We need the middle frame of a small servo motor, 30,000 a year, 84 mm long between the front housing and the encoder cap, each held by four M3 screws at ±16.3, ±26.3 mm from the axis. Measured from the front face, it takes a 55.97 mm spigot to 3.5 mm, a steel core of 56.08 mm from 7 to 59.5 mm with 52.7 mm end insulation behind it, and a bearing plate with a 54.99 mm rim from 78.5 to 83.5 mm; the plate's three feet land at 74.5 mm, with M3 screws on a 22.6 mm radius at 65, 210 and 330 degrees, and an earth screw joins them at 270. A power socket with an 11 mm square spigot sits on the flat at 180 degrees, 30 mm out, centred at 71.4 mm, with M2 screws at (4, 11.6) and (-4, -11.6); M5 heads of 8.5 mm must pass at ±24.75 mm, and the frame carries 5 N m and some 40 W at about 100 C, in coolant splash.

The outline, the rib positions and the screw lines are the same all along, so this is a hollow 6063-T6 extrusion, sawn, bored and painted on the outside only: the bores and the rib under the earth lug stay bare. It is 60 mm square. Corner flutes start 19.25 mm from the axis and clear the M5 heads by 1.25 mm.

One 56 mm bore centres both spigot and core. It leaves 2 mm of wall at the flats, 1.5 mm behind the flutes and 0.08 mm of shrink fit on the core, which stops on a shoulder where the bore drops to 52.8 mm. At 100 C the aluminium outgrows the steel by 0.05 mm, and tolerances can take the 0.03 mm that is left, so the core must also be set in retaining compound to carry the 5 N m. Four ribs run through the raw section. Boring from both ends removes them except from 69 to 74.5 mm, where they seat the plate's feet and the earth lug, each with a 5.5 mm M3 thread. The rear bore is 55 mm for the plate.

The end threads are 8 mm deep, with 1.4 mm left to the main bore. The socket gets an 11.5 mm window, and its M2 holes stop at 4.2 mm, so no coolant can follow the threads inside.

The model, in FreeCAD:

```python
"""Body. Its front face lies at z = 0.

Names that end in _Z are stations measured from the motor's mounting face, 32 mm (BODY_Z) in front of that.
"""

from math import atan2, cos, degrees, radians, sin, sqrt
import FreeCAD as App
import Part
from FreeCAD import Vector

FRAME, EDGE_R = 60, 2
FLUTE, FLUTE_R = 19.25, 5.5  # the corner flutes clear the heads of the M5 mounting screws
SCREW_X = 16.3
SCREW_Y = 26.3
BODY_Z = 32
BODY_END_Z = 116
LEAD_IN = 0.4
SHEET_T = 0.35
SHEETS = 150
CORE_Z = 39
STACK = SHEETS * SHEET_T
CORE_END_Z = CORE_Z + STACK
RELIEF_W, RELIEF_DEPTH = 1.1, 0.2
BODY_BORE, PLATE_BORE, PLATE_SEAT_Z, CLEAR_BORE, EXTRUDED_BORE, BODY_THREAD_L = 56, 55, 110.2, 52.8, 52.4, 8
LOBE_R, LOBE_W, LOBE_Z, LOBE_END_Z = 22.6, 6.6, 101, 106.5  # ribs of the extrusion, left standing for the screws of plate and earth
PLATE_SCREW_ANGLES, EARTH_ANGLE = (65, 210, 330), 270  # uneven, so that the plate goes in one way only
POWER_SOCKET_Z = 103.4
FIXING_X = 4
FIXING_Y = 11.6
WINDOW = 11.5
WINDOW_R = 2.5
POWER_THREAD_L = 4.2


def polar(r, angle):
    return r * cos(radians(angle)), r * sin(radians(angle))


def corners(x, y):
    return [(x, y), (-x, y), (-x, -y), (x, -y)]


SCREWS = corners(SCREW_X, SCREW_Y)
PLATE_SCREWS = [polar(LOBE_R, a) for a in PLATE_SCREW_ANGLES]
EARTH = polar(LOBE_R, EARTH_ANGLE)
SOCKET_SCREWS = [(FIXING_X, FIXING_Y), (-FIXING_X, -FIXING_Y)]


def turned(points):
    """Cylinders and cones inside a (radius, z) outline."""
    solids = []
    for (r1, z1), (r2, z2) in zip(points, points[1:]):
        if z1 == z2:
            continue
        base, direction = Vector(0, 0, z1), Vector(0, 0, z2 - z1)
        if r1 == r2:
            solids.append(Part.makeCylinder(r1, abs(z2 - z1), base, direction))
        else:
            solids.append(Part.makeCone(r1, r2, abs(z2 - z1), base, direction))
    return solids


def rounds(d, l, z, at=((0, 0),)):
    """Upright cylinders that start at height z."""
    return [Part.makeCylinder(d / 2, l, Vector(x, y, z)) for x, y in at]


def fluted(l):
    """The motor's cross-section, extruded: a square with a flute at each corner."""
    half = FRAME / 2
    points = [
        (half, FLUTE), (FLUTE, FLUTE), (FLUTE, half),
        (-FLUTE, half), (-FLUTE, FLUTE), (-half, FLUTE),
        (-half, -FLUTE), (-FLUTE, -FLUTE), (-FLUTE, -half),
        (FLUTE, -half), (FLUTE, -FLUTE), (half, -FLUTE),
    ]
    outline = Part.makePolygon([Vector(x, y, 0) for x, y in points + points[:1]])
    solid = Part.Face(outline).extrude(Vector(0, 0, l))

    def upright(on_flat):
        return [
            e for e in solid.Edges
            if e.BoundBox.ZLength > l - 0.01
            and (max(abs(e.CenterOfMass.x), abs(e.CenterOfMass.y)) > half - 0.01) == on_flat
        ]

    solid = solid.makeFillet(FLUTE_R, upright(False))
    return solid.makeFillet(EDGE_R, upright(True))


def ribbed_bore(l):
    """The bore of the extrusion, with four ribs."""
    r, w, fillet_r = EXTRUDED_BORE / 2, LOBE_W / 2, 1

    # centre of the fillet between rib and bore, for a rib along x
    y = w + fillet_r
    x = sqrt((r - fillet_r) ** 2 - y ** 2)
    turn = degrees(atan2(y, x))
    dx, dy = polar(fillet_r, (turn - 90) / 2)
    flank = [(LOBE_R, w), (x, w), (x + dx, y + dy), polar(r, turn)]
    rib = [(u, -v) for u, v in reversed(flank)] + [(LOBE_R - w, 0)] + flank

    angles = sorted((*PLATE_SCREW_ANGLES, EARTH_ANGLE))
    edges = []
    for angle, following in zip(angles, angles[1:] + [angles[0] + 360]):
        rotation = App.Rotation(Vector(0, 0, 1), angle)
        p = [rotation.multVec(Vector(u, v, 0)) for u, v in rib]
        middle = Vector(*polar(r, (angle + following) / 2), 0)
        end = Vector(*polar(r, following - turn), 0)
        edges += [
            Part.Arc(p[0], p[1], p[2]).toShape(),
            Part.LineSegment(p[2], p[3]).toShape(),
            Part.Arc(p[3], p[4], p[5]).toShape(),
            Part.LineSegment(p[5], p[6]).toShape(),
            Part.Arc(p[6], p[7], p[8]).toShape(),
            Part.Arc(p[8], middle, end).toShape(),
        ]
    return Part.Face(Part.Wire(edges)).extrude(Vector(0, 0, l))


def body_front_bore():
    """Seat of the stator and room for its rear end: (radius, z) from the front face to the ribs."""
    r, stator = BODY_BORE / 2, CORE_END_Z - BODY_Z
    return [(r + LEAD_IN, 0), (r, 2 * LEAD_IN), (r, stator), (CLEAR_BORE / 2 + LEAD_IN, stator), (CLEAR_BORE / 2, stator + LEAD_IN), (CLEAR_BORE / 2, LOBE_Z - BODY_Z)]


def body_rear_bore():
    """Seat of the rear plate and room for its feet: (radius, z) from the rear face to the ribs."""
    r, end, seat = PLATE_BORE / 2, BODY_END_Z - BODY_Z, PLATE_SEAT_Z - BODY_Z
    return [(r + LEAD_IN, end), (r, end - LEAD_IN), (r, seat), (CLEAR_BORE / 2, seat), (CLEAR_BORE / 2, LOBE_END_Z - BODY_Z)]


length = BODY_END_Z - BODY_Z
body = fluted(length).cut(ribbed_bore(length))
for bore in (body_front_bore(), body_rear_bore()):
    for solid in turned(bore):
        body = body.cut(solid)

holes = rounds(BODY_BORE + 2 * RELIEF_DEPTH, RELIEF_W, CORE_END_Z - BODY_Z - RELIEF_W)
holes += rounds(3, BODY_THREAD_L, 0, SCREWS)
holes += rounds(3, BODY_THREAD_L, length - BODY_THREAD_L, SCREWS)
holes += rounds(3, LOBE_END_Z - LOBE_Z, LOBE_Z - BODY_Z, [*PLATE_SCREWS, EARTH])  # M3 for plate and earth

# window and M2 holes of the power socket
socket_z = POWER_SOCKET_Z - BODY_Z
window = Part.makeBox(7, WINDOW, WINDOW, Vector(-FRAME / 2, -WINDOW / 2, socket_z - WINDOW / 2))
holes.append(window.makeFillet(WINDOW_R, [e for e in window.Edges if e.BoundBox.XLength > 6.9]))
for x, y in SOCKET_SCREWS:
    holes.append(Part.makeCylinder(1, POWER_THREAD_L, Vector(-FRAME / 2, y, socket_z + x), Vector(1, 0, 0)))

for hole in holes:
    body = body.cut(hole)

result = body.removeSplitter()
Part.show(result)
```
